Beside each end of the press brake stands a fixed guard frame of steel tube. It needs a panel to close it, two per machine and 300 a year.

The frame is 450 wide and 1,410 high outside, and its tubes are 40 wide all round. The panel lies flat on its rear face. Up to five cables enter through M16 cable glands. From the frame's lower corner on the door side, these sit 75 up and 75, 140, 205, 270 and 385 across. The glands' nuts are 22 across flats.

The panel keeps people out of the side of the machine and may be leaned on. It stands indoors, and hands can reach its edges.

A flat panel that is held along both long edges needs little thickness. I take 2 mm DC01 sheet, cut by laser with its holes in the same run; no bends are needed.

It measures 440 x 1,400, which is 5 mm less than the frame on every side. That leaves a ledge of tube for the weld and still covers 35 mm of each tube. The welded edges make the panel stiff enough to lean on.

The five holes are 16.2 across for M16 glands. At 75 above the frame's foot their centres lie 35 above the lower tube, so the nuts can be reached from the front. One hole pattern serves both sides, because the flat sheet can be turned round. The outer cut edges are broken by 0.5 before painting, which protects hands and helps the paint to hold there.

The part in OpenSCAD (millimetres):

```openscad
// Wing sheet, upright. x runs from the frame's middle toward the door side, y from the
// sheet's middle, and z from the floor, which lies 365 below the frame's foot.

$fn = 96;
eps = 0.01;

function about(middle, width) = [middle - width / 2, middle + width / 2];
function row(count, pitch, middle = 0) =
    [for (k = [0 : count - 1]) middle + (k - (count - 1) / 2) * pitch];

SHEET = 2;  // thickness
EDGE_BREAK = 0.5;  // of the sheet's outer edges

FRAME_X = 1330;  // from the machine's middle to the middle of its side plate, on whose outer face the guard frame begins
FRAME_T = 60;
FRAME_OUT = about(FRAME_X, FRAME_T)[1];
DOOR_X = 1810;
DOOR_Z = [365, 1775];
CABLE_WAYS = [[0, 720, 440], [0, 1020, 2260]];
WING_GLAND_AT = [for (x = concat(row(4, 65, 172.5), [385])) [DOOR_X - x, CABLE_WAYS[0][2]]];
SMALL_GLAND = [16, 7.5, 19];

// A box between two limits on each axis.
module block(x, y, z) {
    translate([x[0], y[0], z[0]])
        cube([x[1] - x[0], y[1] - y[0], z[1] - z[0]]);
}

// An upright sheet with its long cut edges broken.
module broken_sheet(x, y, z) {
    inset = [EDGE_BREAK, -EDGE_BREAK];
    hull() {
        block(x, y + inset, z);
        block(x + inset, y, z + inset);
    }
}

difference() {
    broken_sheet(about(0, DOOR_X - FRAME_OUT - 10), about(0, SHEET), DOOR_Z + [5, -5]);

    // cable gland holes
    for (p = WING_GLAND_AT)
        translate([p[0] - (DOOR_X + FRAME_OUT) / 2, 0, p[1]])
            rotate([90, 0, 0])
                cylinder(d = SMALL_GLAND[0] + 0.2, h = SHEET + 2 * eps, center = true);
}
```
